- A sliding laptop shelf is locked by a sprung vertical bolt. This part catches the bolt; four sit in a row on the rail, one for each shelf position.
- Datum: the rail's flat outer side, at the level of its running face.
- The bolt is 6 mm in diameter with a 0.5 mm chamfer. Its axis stands 5 mm out from the side. Its end moves between 5 mm (raised) and 12 mm (dropped) below the running face.
- Along the rail the bolt may be 0.7 mm off either way; outward, 0.8 mm.
- The rail has pilot holes for 2.9 mm screws with 5.5 mm heads, 9.5 mm either side of the bolt's place and 12.5 mm down.
- The case's lid comes down 13 mm out from the side.
- Shelf and laptop weigh 42 N; in a jolt they push with 105 N along the rail.
- Yearly need: 12,000.

A bridge over the bolt stops it both ways along the rail. Bent as a hat from a strip of DC01, 11 mm wide and 1.2 thick, it needs no welding and suits a progressive die at 12,000 a year. It is chromed.

Inside it is 7.6 mm wide, which gives the bolt 0.8 mm a side for its 0.7 mm of error. It rises 9.0 mm: the bolt's outer side can reach 5 + 3 + 0.8 = 8.8. With the sheet, the keep stands 10.2 mm out and the lid passes 2.8 mm clear.

The strip covers 7 to 18 mm below the running face. The dropped bolt enters by 5 mm, and the raised one clears it by 2.

If one leg took the 105 N alone, about 3.8 mm above its foot, it would see about 150 MPa. The bridge brings the second leg in.

The feet make the keep 26 mm long. Their 3.2 mm holes leave the screw heads clear of the bends.

CAD program (CadQuery, mm):

```python
"""Keep. The origin lies on the rail's outer side, midway between the screws and 12.5 mm below the running face;
x runs along the rail, y up and z out from the rail."""

import cadquery as cq

SHEET = 1.2
BEND = 0.65
SMALL_HOLE = 3.2
PLAY = 0.2
RAIL_PLAY = 0.8  # the bolt's error outward
KEEP_W = 11
KEEP_L = 26
KEEP_SCREW = 9.5
BOLT_D = 6
BOLT_OUT = 5
KEEP_PLAY = 0.8  # a side, along the rail: room for the bolt's error of 0.7
KEEP_IN = BOLT_D + 2 * KEEP_PLAY
KEEP_RISE = BOLT_OUT + BOLT_D / 2 + RAIL_PLAY + PLAY


def hat(length, inside, rise, width, radius=SHEET):
    end, x, top = length / 2, inside / 2, rise + SHEET
    low, high = SHEET / 2, rise + SHEET / 2
    body = (
        cq.Workplane("XZ")
        .polyline([
            (-end, 0), (-x, 0), (-x, rise), (x, rise), (x, 0), (end, 0),
            (end, SHEET), (x + SHEET, SHEET), (x + SHEET, top),
            (-x - SHEET, top), (-x - SHEET, SHEET), (-end, SHEET),
        ])
        .close()
        .extrude(width / 2, both=True)
    )
    # inside of the bends
    body = (
        body.edges("|Y")
        .filter(lambda e: abs(e.Center().x) < end - SHEET and low < e.Center().z < high)
        .fillet(radius)
    )
    # outside of the bends
    return (
        body.edges("|Y")
        .filter(lambda e: abs(e.Center().x) < end - SHEET and not low < e.Center().z < high)
        .fillet(radius + SHEET)
    )


keep = (
    hat(KEEP_L, KEEP_IN, KEEP_RISE, KEEP_W, BEND)
    .faces(">Z")
    .workplane(origin=(0, 0, 0))
    .pushPoints([(-KEEP_SCREW, 0), (KEEP_SCREW, 0)])
    .hole(SMALL_HOLE)
)

result = keep
```
